Two ball bearings, 80 mm outside and together nominally 32 mm wide, sit in a bore 32 mm deep whose mouth has a 0.5 mm lead-in, and this part must hold their outer rings against the bore's rear shoulder although the pair may come out up to 0.25 mm narrower. The housing's flat face is 110 mm across and has six M4 threads, 10 mm deep, on a 97 mm circle; a shaft 58 mm thick turns in the middle, and its 86 mm flange turns 8 mm in front of the face. If the sliding shaft inside ever sticks, 600 N of thrust reaches the rings; 150 pieces a year are wanted, for a dry, closed box.

A flat ring would touch the housing first and leave a narrow pair loose. So this ring has a land that stands 0.3 mm proud of its flange and presses on the outer rings. The land tapers from 80.6 mm at its root to 78.6 mm at its tip, so it enters the bore's lead-in without touching.

The ring is 108 mm outside and 72 mm inside, which leaves 7 mm all round the shaft. It is 6 mm thick, 2 mm short of the turning flange. The screw heads stand higher than that, but on the 97 mm circle they lie outside the flange's 86 mm.

Six 4.5 mm holes take the M4 screws. At 600 N each carries 100 N beyond its preload.

C45 steel is turned from tube, so little is cut away. The holes are drilled in a jig and the ring is blackened.

CAD program (FreeCAD, mm):

```python
"""Main retainer."""

import math
import FreeCAD as App
import Part
from FreeCAD import Vector

MAIN_BEARING = (50, 80, 16)
NIP = 0.3  # a retainer's flange stands off by this, so that its land clamps the outer rings whatever their width
MAIN_RETAINER, MAIN_RETAINER_PCD = (72, 108, 6, MAIN_BEARING[1]), 97  # inside, outside, thickness, bore that it closes
LEAD_IN = 0.5
CLEARANCE = {2: 2.4, 2.5: 2.9, 3: 3.4, 4: 4.5, 5: 5.5, 6: 6.6, 8: 9}
UP = Vector(0, 0, 1)


def turned(outline):
    """A solid of revolution about Z from (radius, z) corners."""
    points = [Vector(r, 0, z) for r, z in outline]
    profile = Part.Face(Part.makePolygon(points + points[:1]))
    return profile.revolve(Vector(0, 0, 0), UP, 360)


def broken(outline):
    """(radius, z, chamfer) corners with their chamfers drawn out."""
    points = []
    for before, corner, after in zip(outline[-1:] + outline, outline, outline[1:] + outline[:1]):
        here = Vector(corner[0], corner[1], 0)
        spots = [here + (Vector(other[0], other[1], 0) - here).normalize() * corner[2] for other in (before, after)] if len(corner) > 2 else [here]
        points += [(spot.x, spot.y) for spot in spots]
    return points


def polar(r, angle):
    return r * math.cos(math.radians(angle)), r * math.sin(math.radians(angle))


def ring_of(pcd, count, start=0):
    return [polar(pcd / 2, start + 360 * k / count) for k in range(count)]


MAIN_RETAINER_SCREWS = ring_of(MAIN_RETAINER_PCD, 6, 30)


def ring_outline(size):
    inner, outer, t, seat = size
    return broken([(outer / 2, t, LEAD_IN), (outer / 2, NIP, LEAD_IN), (seat / 2 + 0.3, NIP), (seat / 2 - 0.7, 0), (inner / 2, 0, LEAD_IN), (inner / 2, t, LEAD_IN)])


def retainer_holes(size, screw, points):
    return [Part.makeCylinder(CLEARANCE[screw] / 2, size[2] + 1, Vector(x, y, 0), UP) for x, y in points]


MAIN_RETAINER_HOLES = retainer_holes(MAIN_RETAINER, 4, MAIN_RETAINER_SCREWS)

ring = turned(ring_outline(MAIN_RETAINER))
result = ring.cut(MAIN_RETAINER_HOLES)
Part.show(result)
```
